- A machine's cam pushes on this piece to swing a bottle gripper finger.
- Datum: the finger's top face, on the axis of a 6 mm H7 hole. The hole runs square through 4 mm of 316L plate and has a 0.3 mm lead-in at the top. The plate's edge is 4.3 mm from the axis.
- The cam needs a round surface, 8 mm h9, from the top face up to 26 mm above it.
- Load: 37 N sideways, at worst at the very top, repeated at every handover.
- The joint must not work loose or let in water. It can be reached from both faces.
- Wet, ungreased, washed daily with alkaline, acid and chlorinated cleaners.
- 1,200 a year.

Bright 8 mm h9 bar already has the surface that the cam needs, so only the spigot is turned; the pin is then parted and faced. 316L welds to the plate without a change of alloy and should stand the cleaners.

The cam's push bends the spigot with 37 × 26 = 962 N mm. At 6.02 mm across, that gives 45 MPa, well under the 120 MPa that I allow for annealed steel. The 0.02 mm of interference makes the spigot bear over nearly the whole plate, so the weld isn't left to carry the bending alone.

The spigot is 4.3 mm long. Its chamfered end stands 0.3 mm out of the back and feeds the weld there. A 0.25 mm cone at its root sits in the hole's lead-in, so the shoulder still seats flat, ready for a seal weld round it.

The part in FreeCAD (millimetres):

```python
"""Tail pin. Origin: the shoulder."""

import FreeCAD as App
import Part
from FreeCAD import Vector

EDGE_BREAK = 0.25
THICK = 4
PIN_D = 8  # h9
PIN_HEIGHT = 26
PIN_HOLE = 6  # H7, takes the pin's spigot
PRESS = 0.02  # H7/r6: a spigot bears over the plate's whole thickness, and leaves no gap for wash water
LEAD_IN = 0.3  # on holes and spigots
ROOT = 0.25  # cone at a spigot's root: it fills the hole's lead-in and lets the shoulder seat


def spigot_root(stud, hole):
    """The edge between a stud's shoulder and its spigot."""
    return [
        e
        for e in stud.Edges
        if isinstance(e.Curve, Part.Circle)
        and abs(e.Curve.Radius - (hole + PRESS) / 2) < 0.001
        and abs(e.Curve.Center.z) < 0.001
    ][0]


pin = Part.makeCylinder(PIN_D / 2, PIN_HEIGHT)
# the spigot's lead-in stands proud of the back and feeds the weld there
spigot = Part.makeCylinder((PIN_HOLE + PRESS) / 2, THICK + LEAD_IN, Vector(0, 0, -THICK - LEAD_IN))
pin = pin.fuse(spigot).removeSplitter()
pin = pin.makeChamfer(EDGE_BREAK, [e for e in pin.Edges if e.BoundBox.ZMin > PIN_HEIGHT - 0.01])
pin = pin.makeChamfer(LEAD_IN, [e for e in pin.Edges if e.BoundBox.ZMax < -THICK - LEAD_IN + 0.01])
pin = pin.makeChamfer(ROOT, [spigot_root(pin, PIN_HOLE)])

result = pin
Part.show(result)
```
